A gripper's jaws slide sideways under its chassis, and this cover keeps hands and clothing away from them along one long side. It hangs on the chassis's upright side plate by two M5 threads, 160 mm apart. Measured from the line of those threads, the base plate's edge stands 7 mm out from the side plate's face, 31 to 43 mm down, and the moving jaws stand 19 mm out, down to 99 mm. The base plate is 400 mm long, and another panel begins 9 mm above the threads. Loads are knocks and leaning hands, indoors; 80 are needed a year.

One strip of 1.9 mm S235, laser-cut and bent twice, does this without tooling. It lies flat on the side plate at the top, slopes outward over the base plate's edge and drops as an upright lip. The two bends also stiffen the long free edge.

It is 410 mm long, 5 mm past the base plate at each end, and 108 mm high, so the lip ends 1 mm below the jaws' underside. The lip's inner face stands 47 mm out from the side plate, 28 mm clear of the jaws. The top edge stops 8 mm above the screws, under the next panel. Two 5.5 mm holes take the screws. The outer corners are rounded to 8 mm and the cut edges brushed before powder coating, because people will brush against them.

The model, in CadQuery:

```python
"""Cover."""

import math

import cadquery as cq

PANEL = 1.9
PLATE = 4.76
CLEAR = {3: 3.4, 4: 4.5, 5: 5.5, 6: 6.6, 8: 9, 10: 11}  # clearance holes
EDGE = 0.3  # edge break of cut sheet
SIDE_Y = 50
SIDE_FACE = SIDE_Y + PLATE
COVER_HALF, COVER_LIP_Y, COVER_LIP_Z, COVER_KNEE, COVER_NECK, COVER_TOP = 205, 104, 483, 534, 572, 591
COVER_SCREWS = [(-80, 583), (80, 583)]


def cover_blank():
    """The origin is on the side plate's face, at the lip's lower edge."""
    out = SIDE_FACE - COVER_LIP_Y + PANEL
    knee, neck, top = [z - COVER_LIP_Z for z in (COVER_KNEE, COVER_NECK, COVER_TOP)]
    line = [(out, 0), (out, knee), (0, neck), (0, top)]
    miter = PANEL * math.tan(math.atan2(-out, neck - knee) / 2)
    other = [(out - PANEL, 0), (out - PANEL, knee + miter), (-PANEL, neck + miter), (-PANEL, top)]
    cover = (
        cq.Workplane("YZ", origin=(-COVER_HALF, 0, 0))
        .polyline(line + other[::-1])
        .close()
        .extrude(2 * COVER_HALF)
    )
    bends = [(line[1], PANEL), (other[1], 2 * PANEL), (line[2], 2 * PANEL), (other[2], PANEL)]
    for (y, z), r in bends:
        cover = cover.edges(cq.selectors.NearestToPointSelector((0, y, z))).fillet(r)
    return cover.edges("|Y").fillet(8)


screw_holes = (
    cq.Workplane("XZ")
    .pushPoints([(x, z - COVER_LIP_Z) for x, z in COVER_SCREWS])
    .circle(CLEAR[5] / 2)
    .extrude(PANEL)
)

result = (
    cover_blank()
    .edges("(<X or >X or <Z or >Z or %CIRCLE) and (not |Y)")
    .chamfer(EDGE)
    .cut(screw_holes)
)
```
